- Pressure wall round the first catalyst pack of a small rocket engine, at 15 bar.
- Datum: its lower end, which stands in a ring with a 147.3 mm bore, 10 mm deep, and is welded there.
- Directly under that end lies a loose disc, 141 mm across, which the chamber must keep from rising.
- Inside, from below: a support grid of 139.7 x 4 mm, a pack of 139.8 x 38 mm and screens 3 mm thick. Gas leaves downward.
- On top: a lid with a spigot of 139.7 mm, 18 mm deep, welded on.
- Peroxide above, hot gas below. Two a year.

The ring and the pack nearly set the wall: 147 mm outside and 140 mm inside leave 3.5 mm. At 15 bar the hoop stress is 1.5 x 70 / 3.5 = 30 MPa, low enough for 316 to keep a margin when warm.

The grid needs a ledge. I leave the bore at 134 mm for the lowest 11 mm, which makes a step 3 mm wide under the grid's edge. The same thicker end reaches 3.5 mm in over the loose disc's rim and shuts it in. From the ledge up, 4 + 38 + 3 + 18 mm of parts bring the length to 74 mm.

Hollow 316 bar is turned and bored in one chucking, so the outside, bore and ledge run true to each other. Small chamfers lead the lid and the ring into place.

The model, in FreeCAD:

```python
"""Upper chamber."""

import FreeCAD as App
import Part
from FreeCAD import Vector

LID_Z = 623
LID_SPIGOT = 18
UPPER_D, UPPER_Z, COLD_D, COLD_LEDGE_D = 147, 549, 140, 134
COLD_SCREEN_T = 3
COLD_L = 38
GRID_T = 4
COLD_LEDGE_Z = LID_Z - LID_SPIGOT - COLD_SCREEN_T - COLD_L - GRID_T


def half_section(points):
    """Corners (r, z)."""
    corners = [Vector(r, 0, z) for r, z in points]
    return Part.Face(Part.makePolygon(corners + corners[:1]))


UPPER_L = LID_Z - UPPER_Z
UPPER_INSIDE = [(COLD_D / 2 + 0.5, UPPER_L), (COLD_D / 2, UPPER_L - 0.5), (COLD_D / 2, COLD_LEDGE_Z - UPPER_Z), (COLD_LEDGE_D / 2, COLD_LEDGE_Z - UPPER_Z), (COLD_LEDGE_D / 2, 0)]
UPPER_FOOT = [(UPPER_D / 2 - 0.5, 0), (UPPER_D / 2, 0.5)]
points = [*UPPER_FOOT, (UPPER_D / 2, UPPER_L), *UPPER_INSIDE]

result = half_section(points).revolve(Vector(0, 0, 0), Vector(0, 0, 1), 360)
Part.show(result)
```
